On each side of a vineyard tractor, a carrier holds a fixed tool bar. It also holds a sliding cross tube, which sets how far a tool reaches toward the trunks. This part guides the tube and joins it all.

- The cross tube is 60 x 60 mm with corners of radius 10, and runs level across the machine. Its upper wall has M8 threads every 50 mm.
- It is moved by hand and then held without rattle, with a spanner from above.
- Two upright plates, 10 thick with inner faces 100 apart, carry this part. Their openings will be cut to suit.
- The tool bar, a 40 x 60 tube with its 60 mm side upright, runs backward. Its front end is welded on behind, midway between the plates.
- It brings 150 kg, 200 mm behind this part's middle, and 3 kN of backward pull.
- Soil and rain; painted.
- 50 a year.

A stock tube already has the right shape: 70 x 70 x 4 in S355 has a 62 mm bore, which leaves the cross tube 2 mm of play, or 1.6 mm with 0.1 mm of paint on each of the four faces. Stock can use that up: with the outsides 1% off and the wall 10% thick, a 60.5 mm bore meets a 60.6 mm tube. The weld seam inside the sleeve stands proud as well. So besides sawing and two holes, the sleeve needs its inner seam ground flush, and only stock that then measures at least 61.5 mm inside is used. That leaves 0.5 mm over the largest cross tube, painted.

Two M8 bolts pass through 9 mm holes in the top, 50 apart like the threads. They draw the cross tube up against the upper wall, which takes out the play.

At 150 long, the sleeve stands 15 mm out of each plate, room for a weld all round.

The tool bar is nearly as high as the sleeve. Its upper and lower walls meet the sleeve close to its corners, so the pull goes into the sleeve's top and bottom, not the middle of its rear wall.

The load twists the sleeve with 1,470 N x 0.2 m = 294 N m, half to each plate. 147 N m / (2 x 66² x 4 mm³) is only 4 MPa. The cross tube sets the size, not strength.

The model, in build123d:

```python
"""Tool sleeve."""

from build123d import *

SIDES = (-1, 1)
TOOL_SLEEVE = (70, 70, 4)
CLEAR = {3: 3.4, 4: 4.5, 5: 5.5, 6: 6.6, 8: 9, 10: 11, 12: 13.5, 16: 17.5}
SLEEVE_L = 150
TOOL_HOLE_PITCH = 50
UP = (0, 0, 1)
HERE = Location()


def seat(at, out=UP):
    """The place of a screw or fitting: on the face where it bears, z away from the work."""
    return Location(Plane(at, z_dir=out))


SET_BOLTS = [seat((k * TOOL_HOLE_PITCH / 2, 0, TOOL_SLEEVE[1] / 2)) for k in SIDES]


def drill(d, seats, depth=30, frame=HERE):
    """Holes along screws; frame is the piece's own place where the seats are the machine's."""
    with Locations(*[frame.inverse() * s * Pos(Z=0.5) for s in seats]):
        Cylinder(d / 2, depth + 0.5, align=(Align.CENTER, Align.CENTER, Align.MAX), mode=Mode.SUBTRACT)


def tube(section, plane, start, end):
    width, height, wall = section
    with BuildSketch(plane.offset(start)) as sketch:
        RectangleRounded(width, height, 2 * wall)
        RectangleRounded(width - 2 * wall, height - 2 * wall, wall, mode=Mode.SUBTRACT)
    extrude(sketch.sketch, end - start, dir=plane.z_dir)


with BuildPart() as p:
    tube(TOOL_SLEEVE, Plane.YZ, -SLEEVE_L / 2, SLEEVE_L / 2)
    drill(CLEAR[8], SET_BOLTS, 10)

result = p.part
```
